We need 60 beams a year to hang the sliding front door of a gear hobbing machine. The operator moves the door by hand for every tool change, and it should run without sticking.

The beam spans 1,653 mm between two posts of the enclosure's steel frame. Both posts are 60 mm deep, flush with the frame's front plane. The door's guide rail goes under the beam, its foot at 2,320 mm above the floor. The next frame member above starts at 2,468 mm.

The rail is 15 mm wide and 1,320 mm long. Its centre line lies 42 mm behind the front plane. It has eleven M4 screws at 120 mm pitch, the first 358 mm from the left post.

The door weighs 25 kg and hangs on two carriages 595 mm apart, which travel 620 mm. Steel dust is about, but no coolant.

A hand-moved door runs easily only if its rail stays straight, so I size the beam for sag. I take 60 x 60 x 5 mm hollow section in S235, sawn to 1,653 mm to fit between the posts. With the whole door at mid-span, and the ends counted as free to turn, it sags 245 x 1,653³ / (48 x 210,000 x 505,000) = 0.2 mm.

The depth of 60 mm matches the posts, and the rail needs it. The rail's foot lies 34.5 to 49.5 mm behind the front plane, and the flat of the tube's underside ends at 50 mm. On a 50 mm tube the foot would sit on the rounded corner.

Eleven M4 holes are tapped straight into the underside. The 5 mm wall gives them seven turns, so no strip or nuts are needed inside the tube.

The part in OpenSCAD (millimetres):

```openscad
// Door beam, in the machine's frame: z is the height above the floor, the left post ends at x = -1488,
// and the frame's front plane is y = -688, with y running to the rear.

$fn = 96;

eps = 0.01;

X0 = -1530;
Y0 = -690;
SHEET = 2;  // the enclosure's sheet, between its outside at X0 and Y0 and the frame

SCREW = 4;
SCREW_PITCH = 0.7;
SCREW_LENGTH = 16;

RAIL_HIGH = 15;
RAIL_PITCH = 120;
RAIL_SINK = 5.3;  // depth of the counterbore

TUBE = 60;
TUBE_NARROW = 40;
TUBE_WALL = 5;
LEFT_POSTS = [X0 + SHEET, X0 + SHEET + TUBE_NARROW];
FRONT_POSTS = [Y0 + SHEET, Y0 + SHEET + TUBE];
DOOR_BEAM = [2320, 2380];
MIDDLE_POST = [165, 245];

DOOR_RAIL_LONG = 1320;
DOOR_RAIL_X = -530;  // middle of the rail
DOOR_RAIL_Y = -646;

grip = RAIL_HIGH - RAIL_SINK;  // from under the head to the tapped piece
tapped = SCREW_LENGTH - grip + 3 * SCREW_PITCH;  // the depth of the holes in the tapped piece
count = floor((DOOR_RAIL_LONG - 0.6 * RAIL_PITCH) / RAIL_PITCH) + 1;


module rounded(size, r) {
    offset(r = r) offset(delta = -r) square(size, center = true);
}


// A length of rectangular hollow section, along x.
module tube(xs, ys, zs, wall) {
    long = xs[1] - xs[0];
    size = [ys[1] - ys[0], zs[1] - zs[0]];
    translate([xs[0], (ys[0] + ys[1]) / 2, (zs[0] + zs[1]) / 2])
        rotate([90, 0, 90])
            linear_extrude(long)
                difference() {
                    rounded(size, 2 * wall);
                    rounded(size - 2 * [wall, wall], wall);
                }
}


module door_rail_taps() {
    for (k = [0 : count - 1])
        translate([DOOR_RAIL_X + (k - (count - 1) / 2) * RAIL_PITCH, DOOR_RAIL_Y, DOOR_BEAM[0] - eps])
            cylinder(d = SCREW, h = tapped + eps);
}


difference() {
    tube([LEFT_POSTS[1], MIDDLE_POST[0]], FRONT_POSTS, DOOR_BEAM, TUBE_WALL);
    door_rail_taps();
}
```
